This roof of a 164 g folding quadcopter covers its electronics and steadies four 3 mm hinge pins against 6 N each; 100,000 a year. Datum: ground below the rotors' midpoint, nose toward −y. Pins stand at (±20, −31.8) and (±21.4, 31.7), tops at z 43.3 and 19.5; the arms' collars, pressed up toward the shell by springs, end at 41.1 and 17.3. Screws rise from the lower body at (±19.3, −47) and (±12.8, −25.6), seats z 36.5, and at (±18.2, 21.3) and (±18.1, 40.1), seats z 9.8. The front arms' roots reach z 39.1; at the rear hinges the body's rim is at 15.6. A nose bezel ends at z 40.6 in front and 38.6 at y −50. A turret neck 12.6 mm wide sits at z 46.9, y −28.8 to −10, its screw at y −22.8 and lead at −15.6. A 9.6 mm square key at y 22.4 needs a stop at z 43.4. A lamp board 24 mm wide stands in the nose at y −62.2, its top at z 39.6, and the shell keeps it down. A battery 29 mm wide slides out at the tail, its top at z 29.9, and the shell flanks it there.

The shell has to close on eight screws and find four pins at once, though it and the lower body shrink differently. I mould it in ABS, parted along the seam, and spray the outside. The skin is 1.15 mm thick, and the bosses and openings draw straight up and down, so the tool needs no slides.

Each pin enters a slot 3.04 mm wide and 3.3 mm long that points at the datum axis. The widths centre the shell; the lengths absorb the shrinkage. A 45° lead-in helps the pins find them. The screws form their threads in 1.35 mm holes, and the rear bosses run up the flanks to reach the roof.

The turret's neck drops into a recess with 0.15 mm of play and a 1 mm floor, pierced for screw and lead. The key has a 10 mm opening, and the wall round it ends at z 43.4 as its stop.

The model, in CadQuery:

```python
"""Upper shell."""

import math
import cadquery as cq

WALL, THIN, SKIN, DRAFT = 1.1, 1.0, 1.15, 1.0
CORNER_R = 0.55
PILOT_D = 1.35
CLEAR_D = 1.9
BOSS_D = 3.6
WELL_FLOOR = 1.0
FRONT_PIVOT, REAR_PIVOT = (20.0, -31.8, 31.6), (21.4, 31.7, 7.8)  # z: the lower edge of the arm
RIM_Z, TAIL_Y = 39.0, 49.7
NOSE = [(0, -71, 62), (17.8, -66.9, 5), (29, -35.3, 10)]
SHELL_PLAN = [*NOSE, (19.5, -10.8, 3), (18.6, 14, 150), (17, 43, 100), (16.4, TAIL_Y + 6, 0)]
TRUNK_END = 47.7
BRACKET_PLAN = [(11, 6, 0), (18.6, 6, 0), (20.9, 17.6, 5), (28.1, 31.6, 2.6), (22.6, 43.4, 1.6), (13, 43.4, 0)]
ROOF = [  # y, crown z, edge of the middle panel (x, z), ridge (x, z), rim (x, z)
    (-72, 42.0, 15.0, 41.0, 17.8, 41.1, 19.0, 40.8),
    (-66, 43.5, 14.8, 42.5, 17.4, 42.6, 18.6, 42.3),
    (-59, 44.9, 12.5, 44.1, 16.2, 44.9, 20.6, 42.5),
    (-47, 46.9, 8.5, 46.5, 13.2, 48.1, 24.8, 42.5),
    (-35, 47.9, 10.3, 47.4, 14.0, 48.3, 28.2, 42.4),
    (-23, 48.0, 11.8, 47.3, 15.4, 47.2, 24.2, 43.4),
    (-11, 47.6, 11.9, 46.9, 13.6, 46.9, 19.8, 45.4),
    (4, 46.9, 10.7, 46.2, 11.9, 46.6, 19.0, 45.0),
    (22, 45.9, 9.7, 45.3, 10.9, 46.0, 18.2, 44.4),
    (39, 44.8, 8.8, 44.4, 10.0, 45.2, 17.3, 43.6),
    (43, 44.2, 8.6, 43.8, 9.8, 44.6, 17.1, 42.9),
    (46, 42.6, 8.5, 42.2, 9.7, 43.0, 17.0, 41.1),
    (52, 36.4, 8.3, 36.0, 9.5, 36.8, 16.8, 34.9),
]
CHIN_Z = 29.5
HEAD_SEAM = 36.6
BRACKET_SEAM = 15.6
SLOT_HIGH = 39.4
BEZEL_END = -50.3
BEZEL_TOP = [(-90, 41.3), (-64, 40.6), (BEZEL_END, 38.7, 1)]
FLANK_SEAM = [(-12.3, 33), (-7.5, 33, 3), (10.5, BRACKET_SEAM, 3), (TRUNK_END - 0.1, BRACKET_SEAM), (TAIL_Y - 1.3, 30.3), (70, 30.3)]
SHELL_SEAM = [*BEZEL_TOP, (BEZEL_END + 0.1, HEAD_SEAM), (-46.3, HEAD_SEAM), (-46.2, SLOT_HIGH), (-30, SLOT_HIGH), (-20, 40.8), (-12.6, 41.2), *FLANK_SEAM]
BELLY_Z = 7.6
BELLY_STEP = 13.4
BAY_HALF = 14.8
BAY_LOW = BELLY_Z + WALL
BAY_HIGH = 30.3
FLOOR_Z = CHIN_Z + WALL
BRACKET_EAVE, BRACKET_TOP, RIM_R = 18.4, 21.4, 0.8
KEY_Y = 22.4
KEY_SIZE = 9.6
KEY_R = 2.6
KEY_STOP = 43.4


def both(*spots):
    """Each spot (x, y) and its mirror image."""
    return [(side * x, y) for x, y in spots for side in (1, -1)]


HEAD_SCREWS, HEAD_SEAT = both((19.3, -47), (12.8, -25.6)), 35.5
BRACKET_SCREWS, BRACKET_FLOOR = both((18.2, 21.3), (18.1, 40.1)), BAY_LOW + WALL
LAMP_H = 9
LAMP_Y = -61.8
PIN_L = 12
PIN_Z = -0.3
PIN_BOSS_D = 5.0
COLLAR_TOP = 9.5
PIN_SLIP = 3.04
PIN_SLOT = 3.3
TURRET_Y = -20.2
NECK = [(1.6, -8.6, 1), (6.3, 7.4, 1), (5, 10, 1), (0, 10.2, 0)]
NECK_SEAT, NECK_SCREW_Y, NECK_LEAD_Y, NECK_GATE_Y = 46.9, -2.6, 4.65, -8.05  # seat, screw, lead and gate


def slope(degrees):
    return math.tan(math.radians(degrees))


def whole(half):
    """A half outline (x >= 0, running toward +y) and its mirror image, counter-clockwise."""
    return [*half, *((-x, y, r) for x, y, r in reversed(half) if x)]


def oblong(width, length, radius=0.0, x=0.0, y=0.0):
    return [(x + a * width / 2, y + b * length / 2, radius) for a, b in ((-1, -1), (1, -1), (1, 1), (-1, 1))]


def outline(corners, inset=0.0):
    """The wire through counter-clockwise corners (x, y, radius), moved in by inset."""
    ends = []
    for k, (x, y, radius) in enumerate(corners):
        here = cq.Vector(x, y)
        come = (here - cq.Vector(*corners[k - 1][:2])).normalized()
        go = (cq.Vector(*corners[(k + 1) % len(corners)][:2]) - here).normalized()
        turn = math.atan2(come.cross(go).z, come.dot(go))
        inward = cq.Vector(-come.y - go.y, come.x + go.x).normalized()
        here = here + inward * (inset / math.cos(turn / 2))
        if radius:
            r = math.copysign(max(radius - inset * math.copysign(1, turn), 0.3), turn)
            reach = r * math.tan(turn / 2)
            ends.append((here - come * reach, here + inward * (r / math.cos(turn / 2) - r), here + go * reach))
        else:
            ends.append((here,))
    edges = []
    for k, points in enumerate(ends):
        if len(points) == 3:
            edges.append(cq.Edge.makeThreePointArc(*points))
        edges.append(cq.Edge.makeLine(points[-1], ends[(k + 1) % len(ends)][0]))
    return cq.Wire.assembleEdges(edges)


def stack(corners, *levels):
    """One outline lofted straight through levels (height, inset): drafted walls and bevels."""
    wires = [outline(corners, inset).translate(cq.Vector(0, 0, height)) for height, inset in levels]
    return cq.Workplane(obj=cq.Solid.makeLoft(wires, True))


def drafted(corners, start, end, inset=0.0, draft=DRAFT):
    """A prism that narrows from start toward end."""
    return stack(corners, (start, inset), (end, inset + (end - start) * slope(draft)))


def block(x0, x1, y0, y1, z0, z1):
    return cq.Workplane(origin=(x0, y0, z0)).box(x1 - x0, y1 - y0, z1 - z0, centered=False)


def pegs(spots, start, end, d, draft):
    """Round posts or holes, d across at start and wider by their draft toward end."""
    length = end - start
    cone = cq.Solid.makeCone(d / 2, d / 2 + length * slope(draft), length, cq.Vector(0, 0, start))
    return cq.Workplane().pushPoints(spots).eachpoint(lambda loc: cone.moved(loc))


def rounded(points):
    """Corners (u, v, radius) from points with or without a radius."""
    return [(*point, 0)[:3] for point in points]


def under(line, plane="YZ", reach=120.0):
    """All that lies below a side outline."""
    side = outline([(line[0][0], -60, 0), (line[-1][0], -60, 0), *rounded(line)[::-1]])
    below = cq.Solid.extrudeLinear(side.translate(cq.Vector(0, 0, -reach)), [], cq.Vector(0, 0, 2 * reach))
    return cq.Workplane(obj=below.moved(cq.Plane.named(plane).location))


def pair(shape):
    return shape.mirror("YZ", union=True)


def pilots(spots, mouth, end):
    """The cored holes in which screws form their thread."""
    return pegs(spots, mouth, end, PILOT_D, -0.8)


def blend(rows, at):
    """The row at a station, on curves through the given rows that never overshoot them."""
    rates = [[(v - u) / (b[0] - a[0]) for u, v in zip(a, b)] for a, b in zip(rows, rows[1:])]
    slopes = [rates[0], *([2 * p * q / (p + q) if p * q > 0 else 0 for p, q in zip(a, b)] for a, b in zip(rates, rates[1:])), rates[-1]]
    k = min(max(sum(r[0] <= at for r in rows) - 1, 0), len(rows) - 2)
    step = rows[k + 1][0] - rows[k][0]
    t = (at - rows[k][0]) / step
    return [(1 + 2 * t) * (1 - t) ** 2 * a + t * (1 - t) ** 2 * step * p + t * t * (3 - 2 * t) * b + t * t * (t - 1) * step * q
            for a, b, p, q in zip(rows[k], rows[k + 1], slopes[k], slopes[k + 1])]


def roof_section(y, wall):
    """Across the back at y: a crowned middle panel, a softened step up to each ridge, and the wings that fall to the rim."""
    _, crown, xa, za, xb, zb, xc, zc = blend(ROOF, y)
    rise = blend(ROOF, y + 0.5)[1] - blend(ROOF, y - 0.5)[1]
    drop = wall * math.hypot(1.05, rise)
    foot, ridge, rim = cq.Vector(xa, y, za - drop), cq.Vector(xb, y, zb - drop), cq.Vector(xc, y, zc - drop)
    wing = (rim - ridge).normalized()
    rim = rim + wing * 3
    panel = cq.Vector(xa, 0, 2 * (za - crown)).normalized()
    soft = (ridge - foot) * 0.3
    a0, b1 = foot - panel * soft.Length, ridge + wing * soft.Length
    bulge = (b1 + rim) * 0.5 + cq.Vector(0, 0, 0.02 * (rim - b1).Length)
    half = [[a0, foot, foot + soft], [foot + soft, ridge - soft], [ridge - soft, ridge, b1], [b1, bulge, rim], [rim, cq.Vector(rim.x, y, 5)]]
    other = [[cq.Vector(-p.x, p.y, p.z) for p in reversed(run)] for run in reversed(half)]
    runs = [[other[-1][-1], cq.Vector(0, y, 2 * (crown - drop) - a0.z), a0], *half, [half[-1][-1], other[0][0]], *other]
    return cq.Wire.assembleEdges([cq.Edge.makeBezier(run) if len(run) == 3 else cq.Edge.makeLine(*run) for run in runs])


def canopy(wall=0.0, radius=0.0):
    """The top of the body as one solid; with a wall, the room inside it."""
    first, last, count = ROOF[0][0], ROOF[-1][0], 32
    sections = [roof_section(first + (last - first) * k / (count - 1), wall) for k in range(count)]
    tail = (  # the tail leans forward
        cq.Workplane("YZ")
        .polyline([(TAIL_Y + 3.9 - wall, 9), (70, 9), (70, 56), (TAIL_Y - 4.7 - wall, 56)])
        .close()
        .extrude(30, both=True)
    )
    skin = (
        cq.Workplane(obj=cq.Solid.makeLoft(sections))
        .intersect(drafted(whole(SHELL_PLAN), 10, 55, wall - (RIM_Z - 10) * slope(DRAFT)))
        .cut(tail)
    )
    if radius:  # the rim is blended
        skin = (
            skin.faces()
            .filter(lambda face: abs(face.normalAt().z) < 0.05)
            .edges()
            .filter(lambda edge: edge.BoundingBox().zmin > BAY_HIGH)
            .fillet(radius)
        )
    return skin


def bracket_front(wall):
    """What lies ahead of the blunt front of a rear bracket."""
    y = BELLY_STEP + wall
    return cq.Workplane("YZ").polyline([(0, 0), (y + 0.3, 0), (y, BRACKET_SEAM), (y + 0.8, 24), (0, 24)]).close().extrude(40)


def bracket_roof(wall=0.0):
    """The upper half of the left rear hinge bracket."""
    eave, top = BRACKET_EAVE - 0.4 * wall, BRACKET_TOP - wall
    return (
        stack(BRACKET_PLAN, (BRACKET_SEAM - 1, wall - 0.02), (eave, wall + 0.05), (top + 0.4, wall + 2.6 - 0.5 * wall))
        .intersect(under([(10, top + 1.2), (32, top - 2.1)], "XZ"))
        .cut(bracket_front(wall))
    )


def hinge_socket(rear):
    """The boss that takes the top of a left hinge pin; the spring lifts the arm's collar against it."""
    x, y, z = REAR_PIVOT if rear else FRONT_PIVOT
    low = z + COLLAR_TOP + 0.05
    socket = pegs([(x, y)], low, low + 10, PIN_BOSS_D, DRAFT)
    if not rear:  # a rib ties it to the nearest screw's boss
        dx, dy = HEAD_SCREWS[2][0] - x, HEAD_SCREWS[2][1] - y
        rib = (
            drafted(oblong(math.hypot(dx, dy), THIN), low + 0.6, low + 10, 0, -0.6)
            .rotate((0, 0, 0), (0, 0, 1), math.degrees(math.atan2(dy, dx)))
            .translate((x + dx / 2, y + dy / 2, 0))
        )
        socket = socket.union(rib)
    return socket


def pin_slot(rear):
    """For the top of a left hinge pin. All four slots point at the middle of the body: they centre the shell, however differently the two mouldings shrink."""
    x, y, z = REAR_PIVOT if rear else FRONT_PIVOT
    mouth = COLLAR_TOP + 0.05
    lead_in = (
        cq.Workplane(origin=(0, 0, mouth))
        .slot2D(PIN_SLOT + 0.6, PIN_SLIP + 0.6)
        .workplane(offset=0.3)
        .slot2D(PIN_SLOT, PIN_SLIP)
        .loft(ruled=True)
    )
    return (
        cq.Workplane(origin=(0, 0, mouth + 0.3))
        .slot2D(PIN_SLOT, PIN_SLIP)
        .extrude(PIN_Z + PIN_L + 0.2 - mouth - 0.3)
        .union(lead_in)
        .rotate((0, 0, 0), (0, 0, 1), math.degrees(math.atan2(y, x)))
        .translate((x, y, z))
    )


def neck_plan():
    return [(x, y + TURRET_Y, r) for x, y, r in whole(NECK)]


def opening(width, length, radius, y):
    """A rounded opening through the roof."""
    return (
        cq.Workplane()
        .box(width, length, 10, centered=(True, True, False))
        .edges("|Z")
        .fillet(radius)
        .translate((0, y, 40))
    )


shell = (
    canopy(0, RIM_R)
    .union(pair(bracket_roof()))
    .cut(canopy(SKIN, CORNER_R))
    .cut(pair(bracket_roof(SKIN)))
    .cut(under(SHELL_SEAM))
)

# bosses, seats and ribs
inside = (
    drafted(neck_plan(), NECK_SEAT - WELL_FLOOR, 50, -1.2, -1)
    .union(pegs(HEAD_SCREWS, HEAD_SEAT + WELL_FLOOR, 50, BOSS_D, DRAFT))
    .union(pair(hinge_socket(False)))
    .union(pegs(BRACKET_SCREWS, BRACKET_EAVE - 1, 50, BOSS_D + 0.1, 0.8))  # these bosses run on up the flank
    .union(drafted(oblong(KEY_SIZE + 2.4, KEY_SIZE + 2.4, KEY_R + 1.2, 0, KEY_Y), KEY_STOP, 50, 0, -1))
    .union(pair(drafted(oblong(1.25, 4, 0, 8.4, LAMP_Y - 0.4), FLOOR_Z + LAMP_H + 0.1, 50, 0, -0.6)))
    .union(pair(drafted(oblong(2, THIN, 0, BAY_HALF + 1.2, TRUNK_END - 1.4), BRACKET_SEAM + 0.2, 50, 0, -0.5)))  # flank the battery at the mouth of its bay
    .intersect(canopy(THIN / 2))
)

# the same in the left rear bracket
bracket = (
    hinge_socket(True)
    .union(pegs([(x, y) for x, y in BRACKET_SCREWS if x > 0], BRACKET_FLOOR, 24, BOSS_D - 0.2, DRAFT))
    .intersect(bracket_roof(THIN / 2).union(block(15, 30, 15, 45, 5, BRACKET_SEAM - 0.5)))
    .cut(block(0, 17.2, 25, 38, 0, 30))
)

shell = (
    shell.union(inside)
    .union(pair(bracket))
    .cut(pilots(HEAD_SCREWS, HEAD_SEAT, HEAD_SEAT + WELL_FLOOR + 6))
    .cut(pilots(BRACKET_SCREWS, BRACKET_FLOOR, BRACKET_FLOOR + 6))
    .cut(pair(pin_slot(False)))
    .cut(pair(pin_slot(True)))
    .cut(drafted(neck_plan(), NECK_SEAT, 50, -0.15, -1))
    .cut(opening(KEY_SIZE + 0.4, KEY_SIZE + 0.4, KEY_R + 0.2, KEY_Y))
    .cut(cq.Workplane(origin=(0, TURRET_Y + NECK_SCREW_Y, 40)).circle(CLEAR_D / 2).extrude(10))
    .cut(opening(6.4, 3.6, 1, TURRET_Y + NECK_LEAD_Y))
    .cut(opening(2, 1.6, 0.5, TURRET_Y + NECK_GATE_Y + 0.3))  # room for the scar of the turret's gate
)

result = shell
```
